Design the body of a clamp-on hand grain mill. It leads grain from hopper to discs, carries the shaft and grips the table. Datum: hopper axis on shaft axis; X toward the crank, Z up; mm.

- Hopper neck: 92 bore, lower edge at Z 52; two opposite inward dimples, 1.2 high, radius 3, 7 above the edge; locks by a 30° twist.
- Auger: 41 flight; 17.8 journal; 23 collar ending at X 28, sliding 2 further. Crank hub from X 71; its arm needs the space from X 65.
- Fixed disc, back at X −58: 76 wide, 8 thick; 92 rim, 3.5 clear of that plane; three M5 screws on radius 30.
- Yoke feet at X −58: M6 bolts at Y ±70, 4 mm dowels at ±57.
- Table: top at Z −118, edge at X 24, 15 to 45 thick; 3 mm rubber underfoot. M10 clamp screw at X 2; pad 8 high.

Loads: clamp 3,000 N; yoke pull 1,500 N. Wet washing, food contact. 50,000 a year.

One grey iron casting does all three jobs, sand cast round a single core for throat and barrel, then machined and tinned against washing.

The barrel is bored 42 mm, 0.5 mm clear of the flight all round, with 4 mm walls. Behind it an 18 mm bearing runs from X 31 to 46, leaving 1 mm beyond the collar's full travel. The disc's seat is sunk 3 mm inside a lip, and the yoke's pads lie level with it, so one set-up squares both to the shaft.

The clamp frame is a tee: a rib 36 mm wide and 8 mm thick lies on the inner side, which the screw stretches, with a 15 mm web behind it. 3,000 N at 29 mm from the centroid gives about 65 MPa, acceptable for grey iron under a steady load. The 96 mm foot spreads that force along the table.

The ears have open 6.8 mm slots, because the dowels do the locating. Two falling grooves in the collar draw the hopper's dimples down.

CAD program (CadQuery, mm):

```python
"""Body."""

import cadquery as cq
from math import cos, radians, sin, sqrt, tan

DRAFT, BLEND, CHAMFER = 2, 3, 0.8  # on the castings: degrees, inside corners, lead-ins
STOCK = 1.5
WALL, BARREL_D, BARREL_END, BARREL_R = 4, 50, 30, 18
BOSS_D, BOSS_START, BOSS_END = 25, 37, 46
FLANGE_D, SEAT = 97, -58
LIP, RECESS_D = 3, 80  # the fixed disc's seat is sunk in the flange
BORE_D, BORE_END = BARREL_D - 2 * WALL, 22  # the barrel is bored where the flight runs
THRUST_FACE, THRUST_FACE_D, LEAD_IN = 31, 25, 1.5  # inner end of the bearing
THROAT = [(23, 0), (31.5, 22), (34.5, 34), (38.5, 43), (45.5, 48.5)]  # radius, height
LEDGE_D, LEDGE = 95, 52
COLLAR_D, COLLAR_H = 91.6, 14  # inside the hopper's neck
EAR_TIP, EAR_H, EAR_FRONT, EAR_BACK, EAR_PAD = 80, 26, SEAT + 4, SEAT + 9.5, 75  # the pad reaches under the wing nut
BOLT_Y = 70
SLOT_W = 6.8
DOWEL_Y = 57
DOWEL_HOLE = 4.1
PAD_IN, NUT_FLAT_IN = FLANGE_D / 2 + 0.5, BOLT_Y - 7  # where the machined faces of the ears begin
TABLE = -118
WEB_T, RIB_W, RIB_FRONT, LEG_BACK, SPINE_IN, SPINE_OUT = 15, 25, -7, 23.5, 24, 42
FOOT_X, FOOT_W, FOOT_L, FOOT_T, FOOT_RISE = 2, 38, 96, 4, 9
JAW_TOP, JAW_H, JAW_D = -179, 16, 22
FENCE_W, FENCE_T, FENCE_R = 36, 8, 5  # rib round the inside of the clamp frame; it lies against the table's edge
SCREW = 5
SCREW_L = 12
SCREW_R = 30
SCREW_PLACES = [(SCREW_R * sin(radians(a)), -SCREW_R * cos(radians(a))) for a in (0, 120, 240)]
YOKE_H = 22
CRANK_X = 71
SHAFT_D = 18
SHEET = 0.5
NECK_D = 93
DIMPLES, DIMPLE_Z, DIMPLE_R, DIMPLE_H = (160, 340), 7, 3, 1.2  # degrees round the neck
GROOVE_W, GROOVE_DEEP, GROOVE_FLARE, GROOVE_LEAD, NOTCH_D, TWIST, OVERRUN = 6, 1.4, 0.2, 12, 20, 30, 20
GROOVE_TOP = LEDGE + DIMPLE_Z + sqrt(DIMPLE_R**2 - (DIMPLE_R - DIMPLE_H + (NECK_D - COLLAR_D) / 2 - SHEET) ** 2)
NOTCH_FLOOR, GROOVE_FALL = GROOVE_TOP - GROOVE_FLARE - GROOVE_W + GROOVE_LEAD * TWIST / 360, GROOVE_LEAD * (TWIST + OVERRUN) / 360
NOTCH_R, NOTCH_UNDER = (COLLAR_D + NOTCH_D) / 2 - GROOVE_DEEP - 0.1, 0.5
BOOT_WALL = 3
SOLE = TABLE + BOOT_WALL
CLAMP = dict(d=10, pitch=1.5, wire=9, thread=76.5, shank=77.5, flare=60, radius=10, side=41, close=58, end=37)  # the clamp screw; only its thread's diameter, d, is used here


def rod(d, start, end, y=0, z=0):
    """A cylinder along X."""
    return cq.Workplane("YZ", origin=(start, y, z)).circle(d / 2).extrude(end - start)


def corners_at(face, *places):
    """The corners of a face that lie at these X."""
    return [v for v in face.Vertices() if any(abs(v.X - x) < 1e-6 for x in places)]


def outline(points, *fillets):
    """A closed polygon; each fillet is a radius and the X of the corners that it rounds."""
    face = cq.Face.makeFromWires(cq.Wire.makePolygon([cq.Vector(*p) for p in points], close=True))
    for radius, *places in fillets:
        face = face.fillet2D(radius, corners_at(face, *places))
    return face.outerWire()


def drafted(wire, reach, draft):
    """An outline on XZ, carried both ways with draft."""
    end = wire.offset2D(-reach * tan(radians(draft)), "intersection")[0]
    half = (
        cq.Workplane("XZ")
        .placeSketch(cq.Sketch().face(wire), cq.Sketch().face(end).moved(cq.Location((0, 0, reach))))
        .loft()
    )
    return half.mirror("XZ", union=True)


def seam(whole, *parts):
    """The edges where the parts of the whole meet."""
    old = cq.Compound.makeCompound([e for part in parts for e in part.edges().vals()])
    return whole.edges().filter(
        lambda e: old.distance(cq.Vertex.makeVertex(*e.positionAt(0.5).toTuple())) > 1e-3
    )


def foot_plan():
    """The foot seen from above, with draft toward both ends."""
    wide, end = FOOT_W / 2, FOOT_L / 2
    narrow = wide - end / tan(radians(88.5))
    return outline(
        [(wide, 0), (narrow, end), (-narrow, end), (-wide, 0), (-narrow, -end), (narrow, -end)],
        (2, narrow, -narrow),
    )


def foot():
    """The plate that stands on the table; it thins toward both ends."""
    end = FOOT_L / 2 + 1
    side = (
        cq.Workplane("YZ", origin=(0, 0, SOLE))
        .moveTo(-end, FOOT_T + 1)
        .lineTo(-end, 1)
        .lineTo(0, 0)
        .lineTo(end, 1)
        .lineTo(end, FOOT_T + 1)
        .threePointArc((0, FOOT_RISE), (-end, FOOT_T + 1))
        .close()
        .extrude(FOOT_W, both=True)
    )
    return (
        cq.Workplane("XY", origin=(FOOT_X, 0, SOLE))
        .placeSketch(cq.Sketch().face(foot_plan()))
        .extrude(2 * FOOT_RISE)
        .intersect(side)
    )


def stand():
    """Leg, foot and clamp frame."""
    jaw = JAW_TOP - JAW_H
    # the leg, a tee with its rib in front
    half = [(17, WEB_T / 2), (6, WEB_T / 2), (3, RIB_W / 2), (RIB_FRONT + 4.5, RIB_W / 2)]
    tee = outline(
        [(RIB_FRONT, 0), *[(x, -y) for x, y in reversed(half)], *half],
        (BLEND + 1, RIB_FRONT, 6),
        (2.5, RIB_FRONT + 4.5, 3, 17),
    )
    leg = cq.Workplane("XY", origin=(0, 0, SOLE + 3)).placeSketch(cq.Sketch().face(tee)).extrude(-SOLE - 20)
    plate = foot()
    frame = seam(leg.union(plate), leg, plate).fillet(BLEND)
    # one web runs from the barrel round the table's edge
    upper, lower, sunk = SOLE + 2, JAW_TOP - 2, 2
    web = outline(
        [(0, -15), (0, upper + sunk), (SPINE_IN + sunk, upper + sunk), (SPINE_IN + sunk, lower - sunk), (FOOT_X, lower - sunk), (FOOT_X, jaw + 2),
         (SPINE_OUT, jaw - 8), (SPINE_OUT, TABLE + 24), (LEG_BACK, TABLE + 40), (LEG_BACK + 2, -15)],
        (14, SPINE_OUT, LEG_BACK),
        (FENCE_R + sunk, SPINE_IN + sunk),
    )
    web = drafted(web, WEB_T / 2, 2 * DRAFT).faces("|Y").edges().fillet(2)
    # a rib makes a tee of it, wide on the side that the screw stretches
    fence = outline(
        [(FOOT_X + 4, upper), (SPINE_IN, upper), (SPINE_IN, lower), (FOOT_X + 4, lower), (FOOT_X + 4, lower - FENCE_T + 1), (SPINE_IN + FENCE_T, lower - FENCE_T - 1),
         (SPINE_IN + FENCE_T, upper + FENCE_T - 2), (FOOT_X + 4, upper + FENCE_T - 2)],
        (FENCE_R, SPINE_IN),
        (FENCE_T, SPINE_IN + FENCE_T),
    )
    rib = drafted(fence, FENCE_W / 2, DRAFT).faces("|Y").edges().fillet(1.5)
    clamp = seam(web.union(rib), web, rib).filter(lambda e: e.positionAt(0.5).x > SPINE_IN).fillet(2)
    # boss for the clamp screw
    boss = outline([(0, -1), (JAW_D / 2, 0), (JAW_D / 2, JAW_H), (0, JAW_H + 1)], (1.5, JAW_D / 2))
    boss = (
        cq.Workplane("XZ", origin=(FOOT_X, 0, jaw))
        .placeSketch(cq.Sketch().face(boss))
        .revolve(360, (0, 0, 0), (0, 1, 0))
    )
    return frame.union(clamp).union(boss)


def ear():
    """One ear of the flange, with a pad for the yoke."""
    lug = cq.Workplane("XY")
    for front, back, high, reach in ((EAR_FRONT, EAR_BACK + 1, EAR_H, EAR_TIP), (SEAT - STOCK, EAR_BACK - 1, YOKE_H, EAR_PAD)):
        length = reach - (BORE_D / 2 - WALL)
        grow = length * tan(radians(DRAFT))
        tip = cq.Sketch().rect(back - front, high).vertices().fillet(1.5).reset()
        root = cq.Sketch().rect(back - front + 2 * grow, high + 2 * grow).vertices().fillet(1.5 + grow).reset()
        lug = lug.union(
            cq.Workplane("XZ", origin=((front + back) / 2, -reach, 0))
            .placeSketch(tip, root.moved(cq.Location((0, 0, -length))))
            .loft()
        )
    return lug


def body_casting():
    """The outside of the body as it leaves the sand, parted on XZ."""
    front, top = SEAT - LIP - STOCK, LEDGE + COLLAR_H + STOCK
    # flange, barrel and bearing boss
    barrel = outline(
        [(front - 3, 0), (BOSS_END + 2, 0), (BOSS_END, BOSS_D / 2), (BOSS_START, BOSS_D / 2), (BARREL_END, BARREL_D / 2),
         (SEAT + 9, BARREL_D / 2), (SEAT + 1, FLANGE_D / 2), (front, FLANGE_D / 2)],
        (BARREL_R, BARREL_END),
        (3, SEAT + 9),
        (1.5, SEAT + 1, BOSS_START, BOSS_END),
    )
    barrel = cq.Workplane("XY").placeSketch(cq.Sketch().face(barrel)).revolve(360, (0, 0, 0), (1, 0, 0))
    # throat
    throat = (
        cq.Workplane("XZ")
        .moveTo(*THROAT[0])
        .spline(THROAT[1:], includeCurrent=True)
        .lineTo(LEDGE_D / 2, LEDGE - 2)
        .lineTo(LEDGE_D / 2, top)
        .lineTo(0, top + 3)
        .lineTo(0, 0)
        .close()
        .revolve(360, (0, 0, 0), (0, 1, 0))
    )
    casting = seam(barrel.union(throat), barrel, throat).fillet(5)
    support = stand()
    casting = seam(casting.union(support), casting, support).fillet(BLEND)
    ears = ear().mirror("XZ", union=True)
    return seam(casting.union(ears), casting, ears).filter(lambda e: e.positionAt(0.5).x > EAR_BACK + 2).fillet(2)


def body_core(prints):
    """The passage through throat and barrel, running out past both mouths."""
    top, mouth = LEDGE + COLLAR_H + prints, COLLAR_D / 2 - WALL
    wall = [(r - WALL, z + 2) for r, z in THROAT[:-1]] + [(mouth, LEDGE + 6)]
    throat = (
        cq.Workplane("XZ")
        .moveTo(*wall[0])
        .spline(wall[1:], tangents=[(0.4, 1), (0, 1)], includeCurrent=True)
        .lineTo(mouth, top)
        .lineTo(0, top)
        .lineTo(0, 2)
        .close()
        .revolve(360, (0, 0, 0), (0, 1, 0))
    )
    return (
        rod(BORE_D - 2 * STOCK, SEAT - prints, THRUST_FACE - STOCK)
        .faces(">X")
        .edges()
        .fillet(THRUST_FACE - STOCK - BORE_END + 1)
        .union(throat)
    )


def bayonet_groove():
    """The notch that lets a dimple in, on +X, and the groove that falls clockwise from it."""
    ramp = cq.Wire.makeHelix(GROOVE_LEAD, GROOVE_FALL, COLLAR_D / 2).moved(
        cq.Location((0, 0, NOTCH_FLOOR), (1, 0, 0), 180)
    )
    floor, mouth = GROOVE_W / 2 + GROOVE_FLARE / 2, GROOVE_W / 2 + 1.5 * GROOVE_FLARE
    groove = (
        cq.Workplane("XZ", origin=(COLLAR_D / 2, 0, NOTCH_FLOOR + GROOVE_W / 2))
        .polyline([(-GROOVE_DEEP, -floor), (GROOVE_DEEP, -mouth), (GROOVE_DEEP, mouth), (-GROOVE_DEEP, floor)])
        .close()
        .sweep(ramp, isFrenet=True)
    )
    notch = (
        cq.Workplane("XY", origin=(NOTCH_R, 0, NOTCH_FLOOR - NOTCH_UNDER))
        .circle(NOTCH_D / 2)
        .extrude(COLLAR_H)
    )
    end = (
        cq.Workplane("XY", origin=(NOTCH_R, 0, NOTCH_FLOOR - GROOVE_FALL))
        .circle(NOTCH_D / 2)
        .extrude(GROOVE_W + GROOVE_FLARE / 2)
        .rotate((0, 0, 0), (0, 0, 1), -TWIST - OVERRUN)
    )
    return groove.union(notch).union(end)


body = body_casting().cut(body_core(20))

# the disc's seat inside a lip, and the yoke's pads level with it
body = body.cut(cq.Workplane("YZ", origin=(SEAT - LIP, 0, 0)).rect(4 * EAR_TIP, 4 * EAR_TIP).extrude(-EAR_H))
body = body.cut(
    cq.Workplane("YZ", origin=(SEAT, 0, 0))
    .rarray(EAR_TIP + PAD_IN, 1, 2, 1)
    .rect(EAR_TIP - PAD_IN, 2 * EAR_H)
    .extrude(-LIP)
)
body = body.cut(rod(RECESS_D, SEAT - LIP, SEAT))

# slots for the bolts
body = body.cut(
    cq.Workplane("YZ", origin=(SEAT, 0, 0))
    .rarray(2 * EAR_TIP, 1, 2, 1)
    .slot2D(2 * (EAR_TIP - BOLT_Y) + SLOT_W, SLOT_W)
    .extrude(EAR_H)
)

# flats for the wing nuts
body = body.cut(
    cq.Workplane("YZ", origin=(EAR_BACK, 0, 0))
    .rarray(1.5 * EAR_TIP + NUT_FLAT_IN, 1, 2, 1)
    .rect(1.5 * EAR_TIP - NUT_FLAT_IN, 2 * EAR_H)
    .extrude(2 * STOCK)
)

# barrel, bearing, dowels and disc screws
body = body.cut(rod(BORE_D, SEAT, BORE_END)).cut(rod(THRUST_FACE_D, 0, THRUST_FACE)).cut(rod(SHAFT_D, 0, CRANK_X))
body = body.cut(
    cq.Workplane(
        obj=cq.Solid.makeCone(
            SHAFT_D / 2 + LEAD_IN, SHAFT_D / 2, LEAD_IN, cq.Vector(THRUST_FACE, 0, 0), cq.Vector(1, 0, 0)
        )
    )
)
for y in (DOWEL_Y, -DOWEL_Y):
    body = body.cut(rod(DOWEL_HOLE, SEAT, EAR_BACK + 2 * STOCK, y))
for y, z in SCREW_PLACES:
    body = body.cut(rod(SCREW, SEAT, SEAT + SCREW_L, y, z))

# collar for the hopper
body = body.cut(cq.Workplane("XY", origin=(0, 0, LEDGE + COLLAR_H)).circle(LEDGE_D).extrude(COLLAR_H))
body = body.cut(cq.Workplane("XY", origin=(0, 0, LEDGE)).circle(LEDGE_D).circle(COLLAR_D / 2).extrude(COLLAR_H))
body = body.faces(">Z").edges(cq.selectors.RadiusNthSelector(-1)).chamfer(CHAMFER)
for angle in DIMPLES:
    body = body.cut(bayonet_groove().rotate((0, 0, 0), (0, 0, 1), angle + TWIST))
body = body.cut(
    cq.Workplane("XY", origin=(FOOT_X, 0, JAW_TOP - JAW_H / 2)).circle(CLAMP["d"] / 2).extrude(JAW_H, both=True)
)

result = body
```
